Between a firefighter's back and the metal plate of a powered load carrier lies this pad. When he stoops to 45°, the pack and its payload press on him with about 400 N. From the pad's middle, the plate has M5 threads at 70 mm to each side, 43 mm up and 78 mm down. The screws clamp on metal sleeves 8 mm across and 8 mm long, under washers 15 mm across. The plate is 296 mm wide here, and the shoulder straps begin 140 mm above the middle. A window in the plate, 140 mm wide and centred, starts 65 mm above the middle and runs up past the straps' lower ends. A soft cushion, with a hole over each screw for the key, is glued over the pad later and keeps the screw heads below its face. Sweat, water and brief heat reach it. One is needed per unit, 20 a year.

Pressure on the back decides the size. At 180 x 270 mm the pad covers 486 cm², but 98 cm² of that lie over the plate's window, where it can give way. The other 388 cm² spread 400 N to about 10 kPa, and the pad's top edge, 135 mm above the middle, still clears the shoulder straps. It is a padded aramid fabric, which doesn't melt in brief heat, cut flat to one outline.

It is 10 mm thick, 2 mm more than the sleeves are long. The washers therefore press the pad firmly against the plate, but the screws tighten on metal and don't work loose as the fabric settles.

The four holes are 7.7 mm, slightly under the sleeves' 8 mm. The pad grips the sleeves, so they stay in place while it is offered up to the plate. The corners are rounded to 25 mm.

CAD program (build123d, mm):

```python
"""Back pad."""

from build123d import *

BACK_PAD = (180, 270, 10)
BACK_PAD_SCREWS = [(y, z) for y in (-70, 70) for z in (-78, 43)]
SLEEVE_HOLE = 7.7
Z = Vector(0, 0, 1)
DOWN = (Align.CENTER, Align.CENTER, Align.MAX)
CUT = Mode.SUBTRACT


def facing(spot, out):
    """A frame at the spot whose z points out of the work."""
    return Plane(origin=spot, z_dir=out).location


def holes(spots, out, diameter, depth, lead=0):
    """Holes into the face that looks along out, with a chamfer or countersink of that depth."""
    with Locations(*[facing(spot, out) for spot in spots]):
        Cylinder(diameter / 2, depth, align=DOWN, mode=CUT)
        if lead:
            Cone(diameter / 2, diameter / 2 + lead, lead, align=DOWN, mode=CUT)


wide, high, thick = BACK_PAD
with BuildPart() as part:
    with BuildSketch():
        RectangleRounded(wide, high, 25)
    extrude(amount=thick)
    holes([(y, z, thick) for y, z in BACK_PAD_SCREWS], Z, SLEEVE_HOLE, thick)

result = part.part
```
